One housing design should serve all four bearings of a cart's drive wheels: 400 a year.

Datum: shaft axis, and the housing face toward the wheel. A flat steel pad lies 190 mm above the axis. It has M20 threads 125 mm each way along the cart and a 12 mm dowel hole midway, all 32 mm from the datum face. Nothing may hang more than 125 mm below the axis.

Inside go a roller bearing, 125 x 31 mm, starting 22 mm from the datum face where it is held endways and 24 mm where it floats, and on the wheel side a 110 x 12 mm seal. A cover with a 125 mm spigot closes the other side, with four M10 bolts on a 152 mm circle. Two bearings are held endways and two float; the spigot's length decides which, so allow 11 mm beyond a held bearing.

The load is up to 36 kN upward and 7.7 kN along the cart. The bearing needs regreasing in a dusty hall.

At 400 a year one casting pattern pays, and the shape, a ring joined to a wide foot, suits it. I choose sand-cast ductile iron with 1.5° draft, drawn along the shaft's axis.

The wheel pushes the housing up against the pad, so the load passes as compression and the two M20 bolts mainly clamp. A window of 110 x 44 mm lightens the body. The pillars beside it, 36 mm or more wide less their 9 mm fixture holes, see about 10 MPa from the 36 kN. The dowel takes the push along the cart.

The ring's radius is 95 mm, which stays within the limit below the axis and leaves about 32 mm of iron round the bearing. The bearing bore runs on to the cover face, 64 mm from the datum, so short and long spigots both fit.

The sole is milled first, then the bolt seats, then the bore, whose seat is ground. A grease hole leads from below to the middle of a held bearing; a floating one's middle lies 2 mm further on, still over the 9 mm hole.

A sharp mouth on the seal's bore would shave the seal's rubber as it is pressed in from the datum face. So the bore starts with a lead-in chamfer 1.5 mm deep at 20° to the axis, 111.1 mm wide at the face. Behind it, 20.5 mm of full bore remain for the 12 mm seal.

CAD program (FreeCAD, mm):

```python
"""Bearing housing."""

import math
import FreeCAD as App
import Part
from FreeCAD import Vector

CLEAR = {3: 3.4, 4: 4.5, 5: 5.5, 6: 6.6, 8: 9, 10: 11, 12: 13.5, 20: 22}  # ISO 273 clearance holes
PAD_Z = 365
WHEEL_D = 350
AXLE_Z = WHEEL_D / 2
BEARING_D = 125
BEARING_W = 31
HOUSING_W = 64
HOUSING_R = 95
HOUSING_SHOULDER = 22
SEAL_BORE = 110
SEAL_LEAD, SEAL_LEAD_ANGLE = 1.5, 20  # chamfer at the bore's mouth, so that the seal's rubber isn't shaved: depth, degrees to the axis
HOUSING_H = PAD_Z - AXLE_Z
FOOT_L, FOOT_T, FOOT_BOLTS, SPOT_D, DOWEL_D, DOWEL_L = 310, 30, 250, 42, 12, 40
HOUSING_WINDOW, HOUSING_WINDOW_Y, CAST_DRAFT, CAST_FILLET = (110, 44), 128, 1.5, 10
COVER_PCD = 152
COVER_BOLTS = 4
COVER_TAP = 22
COVER_SEAT = 192
COVER_SUNK = 3
FIXTURE_HOLE = 9
GREASE_D = 9
BOTH = (-1, 1)


def mirrored(half, bottom, z):
    """A whole outline at height z from its half at positive x, which runs upwards in lines (2 points) and arcs (3 points)."""
    other = [[(-x, y) for x, y in reversed(piece)] for piece in reversed(half)]
    top = [half[-1][-1], other[0][0]]
    edges = []
    for piece in [*half, top, *other, bottom]:
        points = [Vector(x, y, z) for x, y in piece]
        curve = Part.Arc(*points) if len(points) == 3 else Part.LineSegment(*points)
        edges.append(curve.toShape())
    return Part.Wire(edges)


def circle(pcd, count, start=0):
    return [(pcd / 2 * math.cos(math.radians(start + 360 * k / count)), pcd / 2 * math.sin(math.radians(start + 360 * k / count))) for k in range(count)]


def half_section(profile):
    """The face of a round piece, from (radius, z) points."""
    points = [Vector(r, 0, z) for r, z in profile]
    return Part.Face(Part.makePolygon(points + points[:1]))


def housing_outline(z, stock=0):
    """The casting's outer outline at height z, drawn in by the draft."""
    draft = z * math.tan(math.radians(CAST_DRAFT))
    r, foot = HOUSING_R - draft, FOOT_L / 2 - draft
    sole, ledge = HOUSING_H + 2 + stock - draft, HOUSING_H - FOOT_T - 3 + draft
    inner, outer = CAST_FILLET - 2 + draft, CAST_FILLET - 4 - draft
    c = math.sqrt(0.5)
    half = [
        [(r, 0), (r, ledge - inner)],
        [(r, ledge - inner), (r + inner * (1 - c), ledge - inner * (1 - c)), (r + inner, ledge)],
        [(r + inner, ledge), (foot - outer, ledge)],
        [(foot - outer, ledge), (foot - outer * (1 - c), ledge + outer * (1 - c)), (foot, ledge + outer)],
        [(foot, ledge + outer), (foot, sole)],
    ]
    return mirrored(half, [(-r, 0), (0, -r), (r, 0)], z)


def window_outline(z):
    """The window's outline at height z, opened by the draft."""
    draft = z * math.tan(math.radians(CAST_DRAFT))
    x, r = HOUSING_WINDOW[0] / 2 + draft, 1.5 * CAST_FILLET + draft
    low = HOUSING_WINDOW_Y - HOUSING_WINDOW[1] / 2 - draft
    high = HOUSING_WINDOW_Y + HOUSING_WINDOW[1] / 2 + draft
    c = math.sqrt(0.5)
    half = [
        [(x - r, low), (x - r * (1 - c), low + r * (1 - c)), (x, low + r)],
        [(x, low + r), (x, high - r)],
        [(x, high - r), (x - r * (1 - c), high - r * (1 - c)), (x - r, high)],
    ]
    return mirrored(half, [(r - x, low), (x - r, low)], z)


def housing_casting(stock=0):
    """The housing as cast: z is the shaft, and the foot is up at +y; stock on its sole."""
    height = HOUSING_W + COVER_SUNK
    body = Part.makeLoft([housing_outline(0, stock), housing_outline(height, stock)], True, True)
    window = Part.makeLoft([window_outline(-1), window_outline(height + 1)], True, True)
    return body.cut(window)


COVER_HOLES, NIPPLE_SPOT, NIPPLE_AT = circle(COVER_PCD, COVER_BOLTS, 45), (20, HOUSING_R - 3), HOUSING_SHOULDER + BEARING_W / 2
HOUSING_FIXTURE = [(s * 76, y) for s in BOTH for y in (100, 145)]
UP, DOWN = Vector(0, 1, 0), Vector(0, -1, 0)

housing = housing_casting()
bore = half_section([(0, 0), (SEAL_BORE / 2 + SEAL_LEAD * math.tan(math.radians(SEAL_LEAD_ANGLE)), 0), (SEAL_BORE / 2, SEAL_LEAD), (SEAL_BORE / 2, HOUSING_SHOULDER), (BEARING_D / 2, HOUSING_SHOULDER), (BEARING_D / 2, HOUSING_W - 1), (BEARING_D / 2 + 1, HOUSING_W), (0, HOUSING_W)])
cuts = [
    Part.makeBox(FOOT_L + 20, 20, HOUSING_W + 20, Vector(-FOOT_L / 2 - 10, HOUSING_H, -10)),
    bore.revolve(Vector(0, 0, 0), Vector(0, 0, 1), 360),
    Part.makeCylinder(COVER_SEAT / 2, COVER_SUNK + 1, Vector(0, 0, HOUSING_W)),
]
for x, y in COVER_HOLES:
    cuts.append(Part.makeCylinder(5, COVER_TAP, Vector(x, y, HOUSING_W), Vector(0, 0, -1)))
    cuts.append(Part.makeCylinder(4.25, COVER_TAP + 6, Vector(x, y, HOUSING_W), Vector(0, 0, -1)))
for x, y in HOUSING_FIXTURE:
    cuts.append(Part.makeCylinder(FIXTURE_HOLE / 2, HOUSING_W + COVER_SUNK + 2, Vector(x, y, -1)))
for s in BOTH:
    seat = Vector(s * FOOT_BOLTS / 2, HOUSING_H - FOOT_T, HOUSING_W / 2)
    cuts.append(Part.makeCylinder(CLEAR[20] / 2, FOOT_T + 10, seat - Vector(0, 5, 0), UP))
    cuts.append(Part.makeCylinder(SPOT_D / 2, FOOT_T, seat, DOWN))
cuts.append(Part.makeCylinder(DOWEL_D / 2, DOWEL_L / 2 + 2, Vector(0, HOUSING_H, HOUSING_W / 2), DOWN))
nipple = Vector(0, -NIPPLE_SPOT[1], NIPPLE_AT)  # grease goes to the groove of the bearing's outer ring
cuts.append(Part.makeCylinder(NIPPLE_SPOT[0] / 2, 10, nipple, DOWN))
cuts.append(Part.makeCylinder(5, 10, nipple, UP))
cuts.append(Part.makeCylinder(GREASE_D / 2, HOUSING_R / 2, nipple, UP))

for tool in cuts:
    housing = housing.cut(tool)

result = housing.removeSplitter()
Part.show(result)
```
